- One sheet of the fixed iron in a two-phase stepper motor. Sheets pile up to a 32 mm stack, which is also the motor's outer body. All positions are from the axis, in mm.
- Rotor: 34.84 across, with 50 teeth at 7.2°; the air gap is 0.08.
- Eight coils, alternately of phase A and phase B, are wound in place by a needle. Coil and insulation need 5.0 radially.
- End bells: about 56 square.
- Four M3 screws run through at (±16, ±25.2).
- The machine's mounting screws pass the corners at (±23.57, ±23.57), with heads 7 across.
- The sheets must hold together as a stack before winding. A stack is 63 of these and one end sheet, a part of its own, which is pierced to take the last pegs and leaves a flat face for the bell.
- 12.6 million a year.

Eight poles at 45° stand 6.25 tooth pitches apart, which gives the quarter-pitch shift between the phases. Each pole carries six teeth, 0.85 mm wide at the bore and wider at the root. The slot mouth is 1.9 mm: the needle passes, and the end teeth keep their full width.

The coil's 5 mm lies between the shoe's back at 20.2 mm and the slot's bottom at 25.2 mm. Pole bodies are 5.6 mm wide. Their flux splits two ways, so the 2.7 mm yoke nearly matches half a pole. Outside, the sheet is 55.8 mm square, with corners hollowed for the screw heads.

Millions of sheets call for a progressive die. M400-50A at 0.5 mm keeps the count down. Four half-sheared pegs, 2.04 mm in 2.00 mm pits, lock each sheet to the next. The die can't hold an 0.08 mm gap over a whole stack, so the bore is honed through all sheets at once. The program draws the honed bore, 35 mm; the die must punch it smaller, at about 34.9 mm, which leaves the hone 0.05 mm a side.

CAD program (FreeCAD, mm):

```python
"""Stator lamination."""

import math
import FreeCAD as App
import Part
from FreeCAD import Vector

STACK_W = 55.8
CORNER_AT = 19.1  # from the axis to the walls of a hollowed corner
CORNER_R = 5.5
LOBE_R = 2
TIE_X = 16
TIE_Y = 25.2
TIE_HOLE = 3.4
SHEET = 0.5
BORE = 35
POLES = 8
POLE_TEETH = 6
ROTOR_TEETH = 50  # four steps a tooth: 200 steps of 1.8 degrees
TOOTH_GAP = 1.35  # leaves teeth of 0.385 of the pitch
STATOR_TOOTH_H = 0.8
STATOR_FLANK = 8  # teeth widen toward their roots
POLE_W = 5.6
SHOE_AT = 20.2  # from the axis to a pole shoe's back, at the pole body; the neck behind the gaps is as wide as the teeth that it feeds
TIP_AT = 19.4  # and at the slot's mouth
YOKE_AT = 25.2  # from the axis to the bottom of a slot
MOUTH = 1.9  # lets the winding needle through
DIMPLE_D = 2  # half-sheared pegs lock each sheet to the next
DIMPLE_H = 0.3
DIMPLE_GRIP = 0.04  # the die's button is this much wider than its punch, and so the peg than the pit
TOOTH_PITCH = 360 / ROTOR_TEETH
POLE_PITCH = 360 / POLES
TIE_PLACES = [(i * TIE_X, j * TIE_Y) for i in (-1, 1) for j in (-1, 1)]
STATOR_DIMPLE_PLACES = [(y, x) for x, y in reversed(TIE_PLACES)]


def tan(degrees):
    return math.tan(math.radians(degrees))


def turned(point, degrees):
    """A point of the plane, turned about the axis."""
    c, s = math.cos(math.radians(degrees)), math.sin(math.radians(degrees))
    return (point[0] * c - point[1] * s, point[0] * s + point[1] * c)


STATOR_GAP_ANGLES = [p * POLE_PITCH + (k - POLE_TEETH / 2) * TOOTH_PITCH for p in range(POLES) for k in range(1, POLE_TEETH)]


def body_blank(width, height, corner=CORNER_AT):
    """The square with four hollowed corners that stack and bells share."""
    blank = Part.makeBox(width, width, height, Vector(-width / 2, -width / 2, 0))
    size = width - 2 * corner
    hollows = [
        Part.makeBox(size, size, height, Vector(i * width / 2 - size / 2, j * width / 2 - size / 2, 0))
        for i in (-1, 1)
        for j in (-1, 1)
    ]
    blank = blank.cut(hollows)

    def upright_edges(outer):
        return [
            e for e in blank.Edges
            if e.BoundBox.ZLength > height / 2
            and (max(abs(e.CenterOfMass.x), abs(e.CenterOfMass.y)) > width / 2 - 0.01) == outer
        ]

    blank = blank.makeFillet(CORNER_R, upright_edges(outer=False))
    return blank.makeFillet(LOBE_R, upright_edges(outer=True))


def next_side(*points):
    """The points of a slot's side along the first pole, mirrored onto the second."""
    return [turned((x, -y), POLE_PITCH) for x, y in reversed(points)]


def slot_outline():
    """A winding slot with its mouth, which starts inside the bore."""
    corner = (SHOE_AT, POLE_W / 2)
    yoke = (YOKE_AT, POLE_W / 2)
    apex = (YOKE_AT, YOKE_AT * tan(POLE_PITCH / 2))
    mouth = [turned((r, -MOUTH / 2), POLE_PITCH / 2) for r in (BORE / 2 - 1, TIP_AT)]
    return [*mouth, corner, yoke, apex, *next_side(*mouth, corner, yoke)]


def tooth_gap(inner, outer):
    """The gap between two teeth, from the (radius, half width) of its two ends."""
    return [(inner[0], -inner[1]), (outer[0], -outer[1]), outer, inner]


def stator_gap():
    return tooth_gap(*[(BORE / 2 + h, TOOTH_GAP / 2 - h * tan(STATOR_FLANK)) for h in (-SHEET, STATOR_TOOTH_H)])


def prism(points, height):
    """A closed outline on the XY plane, extruded upward."""
    corners = [Vector(x, y, 0) for x, y in points]
    return Part.Face(Part.makePolygon(corners + corners[:1])).extrude(Vector(0, 0, height))


def stator_sheet():
    axis = Vector(0, 0, 1)
    slot = prism(slot_outline(), SHEET)
    gap = prism(stator_gap(), SHEET)
    sheet = body_blank(STACK_W, SHEET)
    sheet = sheet.cut(Part.makeCylinder(BORE / 2, SHEET))
    sheet = sheet.cut([slot.rotated(Vector(), axis, p * POLE_PITCH) for p in range(POLES)])
    sheet = sheet.cut([gap.rotated(Vector(), axis, a) for a in STATOR_GAP_ANGLES])
    return sheet.cut([Part.makeCylinder(TIE_HOLE / 2, SHEET, Vector(x, y, 0)) for x, y in TIE_PLACES])


places = STATOR_DIMPLE_PLACES
pegs = [Part.makeCylinder((DIMPLE_D + DIMPLE_GRIP) / 2, DIMPLE_H, Vector(x, y, SHEET)) for x, y in places]
pits = [Part.makeCylinder(DIMPLE_D / 2, DIMPLE_H, Vector(x, y, 0)) for x, y in places]

lamination = stator_sheet().fuse(pegs).cut(pits).removeSplitter()

result = lamination
Part.show(result)
```
